Between the second segment and the tip of a hand puppet's little finger sits one more link, hinged at both ends on parallel pins 17.2 mm apart, each joint folding forward from 0 to 45°. With the lower pin as datum, the segment below presents a 7.6 mm tongue (3.3 mm bore, 3 mm eye radius, 4.4 mm drum radius behind, level back shoulder, front leaning back 22°) in a cup of 11.95 mm radius whose lip lies 6.4 mm down; the tip above has a ball of 12.04 mm radius and an 8.1 mm slot, cut to a radius of 3.4 mm round the eye and 4.8 mm round the drum (0.4 mm clear of each), with its front leaning forward 23°. It must pass a 0.6 mm cord carrying up to 30 N, 6 mm in front of the pins, and a 1.5 mm elastic 5.3 mm behind them, take 10 N on the fingertip 27 mm above the lower pin, use 3 × 14 mm spring pins, and be light enough for the elastic to lift; 50 are needed a year.

Low weight matters most here, because this is a thick link and the elastic has to raise it. The segment is therefore a PA12 shell with 1 mm walls, printed in powder without supports. The hollow ends blunt, 3.5 mm below the upper lip, so that its powder comes out.

Inside, a 3.6 mm web holds both drilled 2 mm ways, and a 1.6 mm cross rib ties the cheeks to the floor of the upper cup. The lower ball has a radius of 11.45 mm, which leaves 0.5 mm in its cup. Its 8.1 mm slot leaves 0.25 mm on each side of the tongue, and its front leans forward 23° to stop the fold at 45°.

A knock gives 10 × 27 = 270 N·mm at the lower pin. Bosses of 5.6 mm hold the pin in both cheeks. At 22 mm across, the link is much wider than the 14 mm pin, so a blind floor 6.6 mm past the middle stops it near the centre. The link is printed on its side, which lays the upper tongue along the layers.

The part in CadQuery (millimetres):

```python
"""Little third."""

import math
import cadquery as cq

# the little finger
ROOT_D, TIP_D, LIPS, TIP = 19.5, 24, (1, 18.5, 35.5, 52.5), 69
FOLD = 45  # range of every hinge
WALL = 1  # segments are hollow
BALL_RATIO = 1.05  # ball to digit, so that the seam stays narrow
GAP = 0.5  # ball to cup
LIP_T = 0.8
TONGUE_W = 7.6  # along the pin; it reaches back to the digit's skin
TONGUE_LEAN = 22  # of its front face, toward the back
EYE_R = 3  # the tongue round the pin
DRUM_R = 4.4  # behind the eye; the elastic bends over it
HEAD_PLAY = 0.4  # over eye and drum
SIDE_PLAY = 0.25  # tongue to each cheek
WEB_T = 3.6  # carries both ways
RIB_T = 1.6  # across the web, from the cheeks to the cup's floor
HOLLOW_END = 3.5  # walls below the lip; the hollow ends blunt, so that its powder comes out
BOSS_D = 5.6  # cheeks round the pin
PIN_D = 3
PIN_STOP = 6.6  # from the digit's middle to the flat floor of the pin's blind hole, on which the pin is pressed home
PIN_BORE_D = 3.3  # drilled through the tongue, in which the pin runs
LEAD_IN = 0.3
CORD_D = 0.6  # braided polyethylene
CORD_ARM = 6  # from each hinge line
WAY_D = 2  # two straight, drilled ways run up each digit: the cord's in front of the pins, the elastic's behind
SLIT_W = 1  # in the front of each ball: it passes over the cord as the joint folds, so that the way can be straight and drilled
SLIT_R = 4  # the cord bends over this at the slit's top
FAR = 60  # length of cutters that run out into the air
WAY_Y = CORD_ARM + CORD_D / 2 - WAY_D / 2  # the cord lies on the front of its way
CORNER_Z = CORD_ARM * math.tan(math.radians(FOLD / 2))  # where the cord bends in a folded joint, above the pin


def toward(angle, length=1):
    """A step in a side profile: 0 is down the digit, 90 toward its back."""
    return cq.Vector(math.sin(math.radians(angle)) * length, -math.cos(math.radians(angle)) * length)


def radius(station):
    return (ROOT_D + (TIP_D - ROOT_D) * station / TIP) / 2


def joint(k):
    """Pin's place along the digit and above the lip, radii of ball and cup."""
    lip = LIPS[k]
    ball = BALL_RATIO * radius(lip)
    rise = math.sqrt((ball + GAP) ** 2 - (radius(lip) - LIP_T) ** 2)
    return lip + rise, rise, ball, ball + GAP


k = 2
pivot, _, ball, cup = joint(k)
upper_pivot, upper_rise, _, upper_cup = joint(k + 1)
length = upper_pivot - pivot  # pin to pin


def shank(low, high, inset=0):
    """The digit's cone, between two heights above the lower pin."""
    return (
        cq.Workplane("XZ")
        .polyline([(0, low), (radius(pivot + low) - inset, low), (radius(pivot + high) - inset, high), (0, high)])
        .close()
        .revolve(360, (0, 0, 0), (0, 1, 0))
    )


def ball_end(inset):
    """Trims a segment's foot to its ball."""
    return cq.Workplane().sphere(ball - inset).union(
        cq.Workplane().box(FAR, FAR, FAR, centered=(True, True, False))
    )


def blank(inset=0):
    """A segment's outer form, or with an inset its hollow: ball, cone, and cup."""
    return (
        shank(-cup, length - upper_rise - HOLLOW_END * inset, inset)
        .cut(cq.Workplane().sphere(upper_cup + inset).translate((0, 0, length)))
        .intersect(ball_end(inset))
    )


def blade(lean, width, play=0):
    """The tongue's side outline, or the slot in which it swings: a leaning front face, the eye, the drum, and behind them a level shoulder."""
    eye, drum = EYE_R + play, DRUM_R + play
    front = toward(lean - 90, EYE_R)
    toe = front + toward(lean, FAR / 2)
    start = front + toward(lean, math.sqrt(eye**2 - EYE_R**2))  # where the front face leaves the eye
    eye_mid, drum_mid = toward(lean / 2 - 135, eye), toward(110, drum)
    return (
        cq.Workplane("YZ")
        .moveTo(start.x, start.y)
        .threePointArc((eye_mid.x, eye_mid.y), (0, eye))
        .lineTo(math.sqrt(drum**2 - eye**2), eye)
        .threePointArc((drum_mid.x, drum_mid.y), (drum, 0))
        .lineTo(FAR / 2, 0)
        .lineTo(FAR / 2, toe.y)
        .lineTo(toe.x, toe.y)
        .close()
        .extrude(width / 2, both=True)
    )


def cross_pin(diameter):
    return cq.Workplane("YZ").circle(diameter / 2).extrude(FAR / 2, both=True)


def tongue():
    """Fills the back of a cup and runs on the pin. Its shoulder is the open joint's stop, and its front face the folded joint's."""
    return (
        blade(TONGUE_LEAN, TONGUE_W)
        .cut(cross_pin(PIN_BORE_D))
        .edges(cq.selectors.RadiusNthSelector(0))
        .chamfer(LEAD_IN)
        .translate((0, 0, length))
        .intersect(shank(length - upper_cup - GAP, length + DRUM_R + GAP))
    )


def fork():
    """What is cut from a ball: the slot in which the tongue swings, the cord's slit, and the pin's blind hole with its lead-in."""
    seat, cheek = PIN_D / 2, radius(pivot)
    hole = (
        cq.Workplane("XY")
        .polyline([
            (PIN_STOP, 0),
            (PIN_STOP, seat),
            (-cheek + LEAD_IN, seat),
            (-cheek - LEAD_IN, seat + 2 * LEAD_IN),
            (-cheek - LEAD_IN, 0),
        ])
        .close()
        .revolve(360, (0, 0, 0), (1, 0, 0))
    )
    corner, top = cq.Vector(-CORD_ARM - CORD_D / 6, CORNER_Z + CORD_D / 2), CORNER_Z + SLIT_R / 2
    setback = SLIT_R * math.tan(math.radians(FOLD / 2))
    bend_end = corner + toward(-FOLD, setback)
    foot = corner + toward(-FOLD, FAR / 2)
    slit = (
        cq.Workplane("YZ")
        .moveTo(-WAY_Y, top)
        .lineTo(corner.x, top)
        .lineTo(corner.x, corner.y + setback)
        .tangentArcPoint((bend_end.x, bend_end.y), relative=False)
        .lineTo(foot.x, foot.y)
        .lineTo(-WAY_Y, -FAR / 2)
        .close()
        .extrude(SLIT_W / 2, both=True)
    )
    return blade(TONGUE_LEAN - FOLD, TONGUE_W + 2 * SIDE_PLAY, HEAD_PLAY).union(slit).union(hole)


hollow = (
    blank(WALL)
    .cut(cross_pin(BOSS_D))
    .cut(cq.Workplane().box(WEB_T, FAR, FAR).translate((0, 0, length - FAR / 2)))
    .cut(cq.Workplane().box(FAR, RIB_T, FAR, centered=(True, True, False)))
)
ways = (
    cq.Workplane("XY", origin=(0, 0, -cup))
    .pushPoints([(0, -WAY_Y), (0, WAY_Y)])
    .circle(WAY_D / 2)
    .extrude(cup + length + EYE_R)
)
link = blank().cut(hollow).cut(fork()).union(tongue()).cut(ways)

result = link
```
